A robot's battery has to stay put through knocks, yet lift straight out between matches.

- Battery: 181 x 76 mm and 167 mm high, 5.9 kg. Others of up to 183 x 79 mm must fit.
- It stands on a 3 mm aluminium floor pan, which can be drilled from below.
- Soft foam pads, 3 mm thick when free, may line the long sides.
- A frame rail stands 43.5 mm ahead of the battery's middle, 51 mm high. An electrical box lies 44 mm behind it, 40 mm high but only 24 mm at its near edge.
- A 25 mm wide strap runs over the battery and down both short ends through the pan, 6 mm behind the middle.
- Knocks: 5 g in any level direction, 290 N.
- One is made a year.

For one piece of this shape I print it, in PETG. The pocket is 184 x 80 mm, which takes the largest battery without pads; they fill the 2 mm each side of the usual one. A 2 mm chamfer at the mouth guides it in.

The battery's centre of mass is about 84 mm up, so the frame is 88 mm high and the battery can't tip over its edge.

Rail and box leave room for walls of only 3 mm. Spread over its whole height, a 290 N knock would bend a plain long wall to about 34 MPa if its ends held firm, which is near PETG's limit. But a knocked battery tips, and unless the strap holds it down it pushes about 76 mm up. If the wall's top 24 mm took all of that, it would see over 120 MPa. The wall leans on the rail or the box after 1 mm at most, but its upper part stays free.

So plain 3 mm walls are too weak. Each long wall therefore has a rim 7 mm thick along the outside of its top 20 mm, with a 45 degree underside; that starts 61 mm up on the wall and 58 mm up at the posts, above rail and box. Wall and rim are then 10 mm thick, and alone carry the knock at about 20 MPa, even if their ends give. The rims run on over the corner posts, or they would hang on the walls' 3 mm corners. One reaches 6 mm over the box, so the box goes in before the holder. I'll still test it.

Printed upright, its layers could part under a knock. Four long M5 bolts therefore run from the pan through 14 mm corner posts and keep them pressed together. The strap passes between the posts.

The model, in build123d:

```python
"""Battery holder. Four bolts run through its corner posts from the pan, and keep the layers in compression."""

from build123d import *

CLEAR = {3: 3.4, 4: 4.5, 5: 5.5, 6: 6.6}
POCKET, POCKET_LEAD_IN = (184, 80), 2  # takes a battery of 7.1 x 3 in, plus 0.1 in
HOLDER_WALL, HOLDER_H, HOLDER_POST, HOLDER_SCREWS = 3, 88, 14, (100, 33)  # stands higher than the battery's centre of mass
HOLDER_RIM = (10, 20)  # along the top of each long wall: thickness, with the wall's own, and height
DOWN = (Align.CENTER, Align.CENTER, Align.MAX)
CUT = Mode.SUBTRACT


def holes(points, d, depth=400, plane=Plane.XY):
    """Drills holes into the piece being built, from that plane down; without a depth, right through."""
    with Locations(plane):
        with Locations(*points):
            Cylinder(d / 2, depth, align=DOWN if depth < 400 else Align.CENTER, mode=CUT)


HOLDER_BOLTS = [(s * HOLDER_SCREWS[0], t * HOLDER_SCREWS[1]) for s in (-1, 1) for t in (-1, 1)]

with BuildPart() as holder:
    with BuildSketch():
        RectangleRounded(POCKET[0] + 2 * HOLDER_WALL, POCKET[1] + 2 * HOLDER_WALL, HOLDER_WALL)
        with Locations(*[(0, s * HOLDER_SCREWS[1]) for s in (-1, 1)]):
            SlotCenterToCenter(2 * HOLDER_SCREWS[0], HOLDER_POST)
        Rectangle(*POCKET, mode=CUT)
    extrude(amount=HOLDER_H)
    thick, high = HOLDER_RIM
    for s in (-1, 1):  # the rims run on over the posts, and their 45 degree undersides print without support
        inner, outer = s * POCKET[1] / 2, s * (POCKET[1] / 2 + thick)
        rim = Wire.make_polygon([(inner, HOLDER_H, 0), (outer, HOLDER_H, 0), (outer, HOLDER_H - high, 0), (inner, HOLDER_H - high - thick, 0)])
        extrude(Plane.YZ * Face(rim), HOLDER_SCREWS[0], both=True)
    chamfer(holder.faces().sort_by(Axis.Z)[-1].inner_wires()[0].edges(), POCKET_LEAD_IN)
    holes(HOLDER_BOLTS, CLEAR[5])

result = holder.part
```
